- The user swings this lever by 45° to release the pressure in a hydraulic hand tool. It must be easy to hold with dusty or gloved fingers.
- Datum: the axis of an upright stem and the shoulder on it, 10 mm across.
- Above the shoulder the stem is 7.94 mm across, with two flats 6.44 mm apart, for 10.5 mm. An M6 stud follows, with a spring washer 9.9 mm across and a dome nut. The lever must be clamped without play.
- The flats lie square to the lever's length.
- A return spring of 1.6 mm wire hooks round the lever, 11.5 mm from the axis. The hook is open from 0.2 mm below the shoulder to 10 mm above it.
- Torque: 315 N × 2.2 mm from the valve and 0.33 N·m from the spring, 1.0 N·m in all. The hand should need no more than 30 N.
- Yearly quantity: 3,000.

To stay under 30 N, the hand has to pull well away from the stem. The lever reaches 51 mm, and its knurled grip, 13 mm across, starts at 27 mm. At the grip's middle, 39 mm out, the force is 1.0 / 0.039 = 26 N.

The hub is a 16 mm ball, milled flat to 11 mm. That is 0.5 mm more than the length of the stem's flats, so the nut clamps the hub on its shoulder. The flat faces are 11.6 mm across and reach past the rim of the 9.9 mm washer. The hole is 8 mm with flats 6.5 mm apart, which carry the torque.

Between hub and grip, the neck is 8.4 mm across. It passes through the spring's hook with 0.3 mm to spare at the top.

The loads are small, so I use free-cutting 11SMnPb30. The handle is turned and knurled first, then held while neck and ball are turned. Milling, drilling and broaching finish the hub.

CAD program (OpenSCAD, mm):

```openscad
// Valve lever. Ball hub and knurled handle, along +x.
// The origin is the hub's centre, on the stem's axis and 5.5 above its shoulder.

$fn = 96;

LEVER_HUB_D = 16;
LEVER_HUB_H = 11;
LEVER_L = 51;
LEVER_D = 13;
LEVER_NECK_D = 8.4;
KNURL_FROM = 27;
TENON_D = 8;  // double flat that carries the lever
TENON_W = 6.5;
HANDLE_PROFILE = [
    [LEVER_NECK_D / 2, 14],
    [5, 15.5],
    [LEVER_D / 2, KNURL_FROM],
    [LEVER_D / 2, LEVER_L - 1],
    [LEVER_D / 2 - 1, LEVER_L]
];
eps = 0.01;

// The half section between a turned profile and the axis.
function to_axis(profile) =
    concat([[0, profile[0][1]]], profile, [[0, profile[len(profile) - 1][1]]]);

module handle() {
    rotate([0, 90, 0])
        rotate_extrude()
            polygon(to_axis(concat([[LEVER_NECK_D / 2, 0]], HANDLE_PROFILE)));
}

// Ball with flat top and bottom.
module hub() {
    rotate_extrude()
        intersection() {
            circle(d = LEVER_HUB_D);
            translate([0, -LEVER_HUB_H / 2])
                square([LEVER_HUB_D, LEVER_HUB_H]);
        }
}

module tenon_hole() {
    linear_extrude(height = LEVER_HUB_H + 2 * eps, center = true)
        intersection() {
            circle(d = TENON_D);
            square([TENON_W, LEVER_HUB_D], center = true);
        }
}

module lever() {
    difference() {
        union() {
            handle();
            hub();
        }
        tenon_hole();
    }
}

lever();
```
